A mast is split so that its lower leg, a 50 mm square tube, can be taken off with the gripper; this flange tops the leg and also carries the rear end of a tilt cylinder. It meets a 115 mm square flange above, 12 mm thick, with 11 mm holes on a 90 mm square, whose screws go in from above. On its underside two 8 mm lugs stand 17 mm apart, with their pin 96 mm from the leg's axis and their far ends at 111 mm; they also run down the leg's face, and the cylinder loads them with 2.8 kN in either direction. Ten are built a year, for indoor use.

One laser-cut plate of mild steel S235 can serve as both joint and cylinder mount, with leg and lugs welded under it.

Its main part repeats the 115 mm square above. The four holes are tapped M10, so nobody has to hold nuts beside the leg. At 12 mm thick it takes the screws' full engagement.

Toward the cylinder an ear reaches 124 mm from the axis, 13 mm past the lugs. It is 56 mm wide, which leaves 11.5 mm beside each lug for the weld. Alone, the ear would bend at 2.8 kN × 71 mm / 1.34 cm³ = 148 MPa, reversing at every tilt. I therefore count on the lugs, which run down the leg, to carry most of that. There is also a 30 mm hole in the centre.

CAD program (FreeCAD, mm):

```python
"""Leg flange."""

import FreeCAD as App
import Part
from FreeCAD import Vector

JOINT_W, JOINT_T, JOINT_GRID, JOINT_BORE, EAR_L, EAR_W = 115, 12, 90, 30, 124, 56


def rounded_plate(length, width, radius, x=0, y=0):
    box = Part.makeBox(length, width, JOINT_T, Vector(x - length / 2, y - width / 2, 0))
    corners = [e for e in box.Edges if e.BoundBox.ZLength > JOINT_T / 2]
    return box.makeFillet(radius, corners)


def cut_circle(shape, d, x=0, y=0):
    return shape.cut(Part.makeCylinder(d / 2, JOINT_T + 2, Vector(x, y, -1)))


hole = 10
ear = True

plate = rounded_plate(JOINT_W, JOINT_W, 10)
if ear:
    plate = plate.fuse(rounded_plate(EAR_L, EAR_W, 10, x=EAR_L / 2)).removeSplitter()
plate = cut_circle(plate, JOINT_BORE)
for x in (-JOINT_GRID / 2, JOINT_GRID / 2):
    for y in (-JOINT_GRID / 2, JOINT_GRID / 2):
        plate = cut_circle(plate, hole, x, y)

result = plate
Part.show(result)
```
